Four of these let a workshop crane lift a 1,730 kg rail cart onto its track. Each is fixed to the flat inboard face of a side beam and must offer a hook or sling an opening at least 50 mm wide above the beam's top edge, which is the datum. A spreader keeps the slings vertical. Since four slings never share evenly, count on two carrying everything, 8.5 kN each. The cart's table swings past 50 mm inboard of that face, and when level its underside is 200 mm above the datum. The eyes stay on the cart. Eighty a year.

A flat plate welded to the beam's side needs no bending or machining, so I cut the eye from 15 mm S355. That leaves 35 mm to the passing table.

It is 120 mm wide and rises 105 mm above the beam, ending in a full round. The slot is 58 mm wide and reaches 74 mm above the beam's edge, leaving 31 mm of steel at the crown and on each side. The two sides carry 8,500 N / (2 × 31 × 15 mm²) = 9 MPa. The crown, taken as a short beam with fixed ends, sees about 40 MPa.

The foot goes 80 mm down the beam's face, which gives long vertical welds loaded in shear. The slot runs on 39 mm below the beam's edge. The plate is weak sideways, so the spreader is a condition of use.

The part in CadQuery (millimetres):

```python
"""Lifting eye."""

import cadquery as cq

EYE_W = 120
EYE_T = 15
EYE_SLOT = 58
EYE_FOOT = 80
EYE_RISE = 105

crown = EYE_RISE - EYE_W / 2

result = (
    cq.Workplane("XY")
    .moveTo(-EYE_W / 2, -EYE_FOOT)
    .lineTo(EYE_W / 2, -EYE_FOOT)
    .lineTo(EYE_W / 2, crown)
    .threePointArc((0, EYE_RISE), (-EYE_W / 2, crown))
    .close()
    .moveTo(0, crown / 2 - 5)
    .slot2D(crown + 10 + EYE_SLOT, EYE_SLOT, 90)
    .extrude(EYE_T)
)
```
